The rear of a robot's elbow motor needs a plate that supports the rotor and serves as the deck for what lies behind it. The motor's can is 82 mm outside and 70 inside, with three M3 threads on a 38 radius. A 25 × 37 × 7 bearing on the rotor begins 2 mm inside the can's rear face; it must be free to shift 0.5 as the shaft warms. The deck carries a circuit board on three M3 spacers at a 48 radius, two encoder heads with 2 mm locating pegs, and an M4 brake solenoid at a 29 radius whose pin takes 72 N sideways. The barrel around it is 109 across inside, and a 7 mm cable must pass down one side. Three motor leads come through with their plug already fitted. It is dry inside. Production is 150 a year.

The bearing's seat has to be true to the can, so the plate is turned from 6061-T6, with its seat and spigot as plain round cuts. The spigot, 69.98 across, enters the can by 2.

The seat is 37.02 across and 7.5 deep, so the bearing slides and has its 0.5 of float. A lip 2.5 thick, open 34 in the middle, covers the outer ring and lets the shaft through.

The deck is 104 across and 8 thick, which gives the M3 and M4 threads ample length. It clears the barrel by 2.5. One side is milled flat 41.5 from the axis, and the cable passes there.

A 9 mm hole takes the motor's leads. A 5 mm slot runs from it to the flat edge, so the leads are laid in from the side and the plug need not fit through. The pegs' holes are reamed, as they set the encoder heads' positions; the screws only clamp them.

CAD program (build123d, mm):

```python
"""Medium end plate."""

import math
from dataclasses import dataclass
from build123d import *

Z = Vector(0, 0, 1)
LEAD_IN = 0.5  # chamfer on bores, spigots and shaft ends
SLIP = 0.02  # the play of a bearing's sliding or bonded seat, H7, and of a pilot that centres a shaft
PITCH = {3: 0.5, 4: 0.7, 5: 0.8, 6: 1, 8: 1.25, 12: 1.75}
TAP_DRILL = {3: 2.5, 4: 3.3, 5: 4.2, 6: 5, 8: 6.8, 12: 10.2}
CLEARANCE = {3: 3.4, 4: 4.5, 5: 5.5, 6: 6.6, 8: 9}
BEARINGS = {6702: (15, 21, 4, 17), 6703: (17, 23, 4, 19), 6704: (20, 27, 4, 22.6), 6805: (25, 37, 7, 28.8), 6806: (30, 42, 7, 33.8)}
GRID = 45
BOARD = 1.6
PROUD = 2
POSTS, PLATE_SCREWS = (60, 180, 300), (30, 150, 270)
SOLENOID_ANGLE, MOTOR_HEAD_ANGLE, OUTPUT_HEAD_ANGLE, LEAD_ANGLE = 90, 200, 240, 330
BOARD_UP = 28
LEAD_INSET = 5.5
LEAD_SLOT = 5
HEAD_PEG = 2
HEAD_PEGS = (-5, 5)
BEARING_FLOAT = 0.5
GENERATOR = 8


@dataclass(frozen=True)
class Train:
    """What turns with a joint's motor."""

    bearing: int
    bore: float
    magnet_seat: float
    tail: float  # the shaft's end, under the clutch
    tube_bearing: int
    encoder: float
    star: float
    solenoid: float  # its distance from the axis
    sleeve: tuple  # of the clutch's hub: diameter, groove
    spring: float
    lining: float
    lead_hole: float

    journal = property(lambda self: BEARINGS[self.bearing][0])
    nose = property(lambda self: self.journal - 1.5)
    ring_seat = property(lambda self: self.journal - 0.5)
    cable_tube = property(lambda self: BEARINGS[self.tube_bearing][0])
    tube_bore = property(lambda self: self.cable_tube - 2)


@dataclass(frozen=True)
class JointSize:
    """One of the arm's three joint sizes. Heights inside are measured from the reducer's front face."""

    barrel: float
    face: float  # from the stub's axis to the output end
    gap: float  # the running gap, which the seal fills
    crown: float  # from the stub's axis to the top of the cap
    rim: tuple  # height of the sloping rim: far from the stub, at the axis, over the stub
    cap_round: float
    blend: float
    posts: float  # radius of the cap screws
    post: float  # length of the spacers over the board
    train: Train
    reducer: tuple  # diameter, length
    register: float  # the recess in its back, which centres the motor
    ring_screws: tuple  # circle, thread, length, count, depth of the heads
    hub: tuple  # diameter, end
    hub_screws: tuple  # circle, thread, length
    dowel: float
    web: float  # what the hub screws clamp
    cup: float  # flexspline
    can: tuple  # diameter, flange, end
    ledge: tuple  # bore, thickness
    stator: tuple  # diameter, bore, start, length
    lead: float  # over the insulation of the motor's leads: 0.5, 1 or 1.5 mm2

    radius = property(lambda self: self.barrel / 2)
    front = property(lambda self: -self.face - PROUD)
    ledge_start = property(lambda self: self.reducer[1] + self.can[1])
    ledge_end = property(lambda self: self.ledge_start + self.ledge[1])
    bearing_width = property(lambda self: BEARINGS[self.train.bearing][2])
    front_bearing = property(lambda self: self.reducer[1] + 2)
    rear_bearing = property(lambda self: self.can[2] - 2)
    generator = property(lambda self: self.reducer[1] - 1 - GENERATOR)
    deck = property(lambda self: self.can[2] + max(self.bearing_width, 5) + 1)
    can_screws = property(lambda self: (self.can[0] + self.stator[0]) / 4)
    cap_seat = property(lambda self: self.front + self.deck + BOARD_UP + BOARD + self.post)
    flat = property(lambda self: self.can[0] / 2 + 0.5)  # the cable passes beside it


HEAVY = Train(bearing=6805, bore=18, magnet_seat=28, tail=21, tube_bearing=6703, encoder=34, star=66, solenoid=29, sleeve=(28, 26.6), spring=38, lining=42, lead_hole=9)
MEDIUM = JointSize(barrel=118, face=62, gap=3, crown=65, rim=(26, 37, 58), cap_round=6, blend=8, posts=48, post=10, train=HEAVY,
                   reducer=(107, 28), register=82, ring_screws=(95, 5, 35, 8, 8), hub=(76, 13), hub_screws=(60, 6, 16), dowel=5, web=6, cup=63,
                   can=(82, 5, 71), ledge=(84, 11), stator=(70, 42, 40, 26), lead=2)


def polar(radius, angle, z=0):
    return Vector(radius * math.cos(math.radians(angle)), radius * math.sin(math.radians(angle)), z)


def spot(at, z=Z, x=None):
    """A place, with the piece's z and x axes along the given ways."""
    return Plane(at, x_dir=x, z_dir=z).location


def chamfered(profile, size=LEAD_IN):
    """A counter-clockwise half section (radius, z) with its square outside corners broken."""
    points = []
    for before, here, after in zip(profile[-1:] + profile, profile, profile[1:] + profile[:1]):
        into, out = Vector(here) - Vector(before), Vector(after) - Vector(here)
        leg = min(size, into.length * 0.4, out.length * 0.4)
        if here[0] > 0 and leg >= 0.2 and into.normalized().cross(out.normalized()).Z > 0.99:
            points += [tuple(Vector(here) + way.normalized() * leg)[:2] for way in (-into, out)]
        else:
            points.append(here)
    return points


def half_section(profile):
    with BuildSketch(Plane.XZ) as section:
        Polygon(*profile, align=None)
    return section.sketch


@dataclass(frozen=True)
class Drilling:
    """A hole: its mouth, the way into the metal, and its depth at full diameter."""

    at: Vector
    along: Vector
    d: float
    depth: float
    blind: bool = False
    thread: float = 0
    length: float = 0
    pitch: float = 0
    sink: float = 0
    recess: float = 0
    recess_depth: float = 0
    reamed: bool = False


def plain(at, along, d, depth, **more):
    return Drilling(Vector(at), along, d, depth, **more)


def tapped(at, along, m, length, blind=False):
    return plain(at, along, TAP_DRILL[m], length + 2 * PITCH[m] * blind, blind=blind, thread=m, length=length, pitch=PITCH[m])


def hole_cutter(hole):
    r = hole.d / 2
    if hole.recess:
        mouth = [(hole.recess / 2, -0.2), (hole.recess / 2, hole.recess_depth), (r, hole.recess_depth)]
    elif hole.sink:
        mouth = [(hole.sink / 2 + 0.2, -0.2), (r, hole.sink / 2 - r)]
    else:
        r = max(r, hole.thread / 2)
        mouth = [(r, -0.2)]
    if hole.blind:
        run_out = [(r, hole.length), (hole.d / 2, hole.length)] if hole.thread else []
        end = [*run_out, (hole.d / 2, hole.depth), (0, hole.depth + 0.3 * hole.d)]
    else:
        end = [(r, hole.depth + 0.2), (0, hole.depth + 0.2)]
    section = Face(Wire.make_polygon([(x, 0, z) for x, z in [(0, -0.2), *mouth, *end]]))
    return Solid.revolve(section, 360, Axis.Z).moved(spot(hole.at, hole.along))


def drill(holes):
    """Cuts the holes in the part that is being built."""
    add([hole_cutter(hole) for hole in holes], mode=Mode.SUBTRACT)


def sliding_seat(number):
    return BEARINGS[number][1] + SLIP


def deck_radius(size):
    return size.posts + 4


def end_plate_profile(size):
    """The rear bearing floats in it."""
    outside, pilot, seat_end = sliding_seat(size.train.bearing) / 2, (size.stator[0] - SLIP) / 2, size.rear_bearing + size.bearing_width + BEARING_FLOAT
    return chamfered([(outside, size.rear_bearing), (pilot, size.rear_bearing), (pilot, size.can[2]), (deck_radius(size), size.can[2]),
                      (deck_radius(size), size.deck), (outside - 1.5, size.deck), (outside - 1.5, seat_end), (outside, seat_end)])


def head_screws(size):
    """Where the two encoder heads are screwed down."""
    return polar(size.train.encoder / 2 + 8, MOTOR_HEAD_ANGLE, size.deck), polar(size.train.star / 2 + 6.5, OUTPUT_HEAD_ANGLE, size.deck)


def lead_hole(size):
    return polar(size.stator[0] / 2 - LEAD_INSET, LEAD_ANGLE, size.deck)


def end_plate_holes(size):
    def depth(at):
        return size.deck - (size.rear_bearing if math.hypot(at.X, at.Y) < size.stator[0] / 2 + 2 else size.can[2])

    solenoid, leads = polar(size.train.solenoid, SOLENOID_ANGLE, size.deck), lead_hole(size)
    pegs = [at + polar(v, angle + 90) for at, angle in zip(head_screws(size), (MOTOR_HEAD_ANGLE, OUTPUT_HEAD_ANGLE)) for v in HEAD_PEGS]
    return [*(plain(at, -Z, CLEARANCE[3], depth(at)) for at in (polar(size.can_screws, a, size.deck) for a in PLATE_SCREWS)),
            *(tapped(at, -Z, 3, depth(at)) for at in (*head_screws(size), *(polar(size.posts, a, size.deck) for a in POSTS))),
            *(plain(at, -Z, HEAD_PEG, depth(at), reamed=True) for at in pegs),
            tapped(solenoid, -Z, 4, depth(solenoid)), plain(leads, -Z, size.train.lead_hole, depth(leads))]


size = MEDIUM

with BuildPart() as plate:
    revolve(half_section(end_plate_profile(size)), Axis.Z)
    split(bisect_by=Plane.YZ.offset(size.flat), keep=Keep.BOTTOM)
    drill(end_plate_holes(size))
    with Locations(lead_hole(size)):  # the motor's leads are laid in from the side, with their plug on
        Box(size.flat, LEAD_SLOT, GRID, align=(Align.MIN, Align.CENTER, Align.CENTER), mode=Mode.SUBTRACT)

result = plate.part
```
